Design the fixed core of a flooded thruster motor. It hangs under a hollow plastic cone whose flat base, the datum, is 26.7 mm across. Three M1.6 screws come down through 6 mm bosses inside the cone, which end at the datum, on a 7.6 mm radius, at 60, 180 and 300 degrees from the motor's lead, and reach 4 mm below the datum. The stator has a 7 mm bore and sits from 5 to 19 mm below; its lead rises in a 3.8 mm post, 7.6 mm off the axis, and leaves it outward as a 4 mm cable. A 3 mm shaft turns in two flanged bushes of 4.5 mm outside diameter. The propeller's rim starts 4.6 mm below the datum and the 23.4 mm rotor 5.5 mm below. Thrust is about 15 N, and peak torque 0.16 N m. The motor runs in sea water. Sixteen thousand are needed a year.

Stator and shaft must share one axis, so a single turned piece carries both. Tube, stator seat and bush bore are cut in one chucking. I choose 6061, hard anodised, which also leads the stator's heat into the water.

The flange is 26.7 mm across and 4 mm thick, which leaves 0.6 mm to the propeller's rim and gives the M1.6 screws 4 mm of thread. Peak torque loads each of them with 0.16 / 0.0076 / 3 = 7 N. Below the flange a 1 mm shoulder stops the stator. The tube is 6.96 mm outside and 4.5 mm inside, so the stator slides on with room for glue and the bushes press into the two ends, 20 mm apart.

The lead is already potted into the stator. A closed hole would mean threading it through, so I mill a 4.4 mm slot that is open to the flange's rim, and stator and lead slide on together.

The model, in build123d:

```python
"""Motor base. Z points up into the cone, the datum lies at Z = -15, and the lead is on +Y."""

import math
from build123d import *

LEAD_D = 4
POD_R = 13.5
POD_BASE = -15
POD_SCREW_R = 7.6
POD_SCREWS = (30, 150, 270)
BASE_T = 4
STATOR_Z = (-20, -34)
TUBE_R = 3.5


def polar(r, degrees):
    return r * math.cos(math.radians(degrees)), r * math.sin(math.radians(degrees))


def half_section(points):
    """A sketch of (radius, z) points, to be revolved about Z; a list among the points is an arc through them."""
    with BuildSketch(Plane.XZ) as section:
        with BuildLine():
            here = points[0]
            for step in [*points[1:], points[0]]:
                if isinstance(step, list):
                    ThreePointArc(here, *step)
                else:
                    Line(here, step)
                here = step[-1] if isinstance(step, list) else step
        make_face()
    return section.sketch


def hole(at, along, d, depth, **more):
    """A drilled hole; with tap, d is the tap drill, and the thread is drawn at its major diameter."""
    return dict(at=[round(v, 3) for v in at], along=[round(v, 5) for v in along], d=d, depth=depth, **more)


def tapped(at, along, size, length, through=False, pitch=None):
    step = pitch or {1.6: 0.35, 2: 0.4, 2.5: 0.45, 3: 0.5, 4: 0.7}[size]
    return hole(at, along, round(size - step, 2), length + (4 if through else 2) * step, tap=size, tap_depth=length + 2 * step * through, pitch=step)


def bores(holes):
    cutters = []
    for h in holes:
        r, mouth = h.get("ream", h["d"]) / 2, h.get("countersink", h.get("tap", h.get("ream", h["d"]))) / 2
        steps = [(mouth, h["tap_depth"]), (r, h["tap_depth"])] if "tap" in h else [(mouth, 0), (r, mouth - r)] if "countersink" in h else []
        section = half_section([(0, -0.5), (mouth, -0.5), *steps, (r, h["depth"]), (0, h["depth"] + 0.6 * r)])
        cutters.append(Plane(h["at"], z_dir=h["along"]) * Solid.revolve(section.face(), 360, Axis.Z))
    return cutters


BASE_TOP, LEAD_OUT_Y = POD_BASE + 1, 7.6
LEAD_SLOT = LEAD_D + 0.4  # open to the rim, so that the stator slides on with its lead
BASE_SECTION = [(2.25, BASE_TOP), (4.2, BASE_TOP), (4.5, BASE_TOP - 0.3), (4.5, POD_BASE), (POD_R - 0.15, POD_BASE), (POD_R - 0.15, POD_BASE - BASE_T), (4.5, POD_BASE - BASE_T),
                (4.5, STATOR_Z[0]), (TUBE_R - 0.02, STATOR_Z[0]), (TUBE_R - 0.02, STATOR_Z[1] + 0.3), (TUBE_R - 0.3, STATOR_Z[1]), (2.25, STATOR_Z[1])]
BASE_HOLES = [tapped((*polar(POD_SCREW_R, a), POD_BASE), (0, 0, -1), 1.6, BASE_T, True) for a in POD_SCREWS]

with BuildPart() as base:
    revolve(half_section(BASE_SECTION), Axis.Z)
    with BuildSketch(Plane.XY.offset(POD_BASE)):
        SlotCenterPoint((0, POD_R), (0, LEAD_OUT_Y), LEAD_SLOT)
    extrude(amount=-BASE_T, mode=Mode.SUBTRACT)
    add(bores(BASE_HOLES), mode=Mode.SUBTRACT)

result = base.part
```
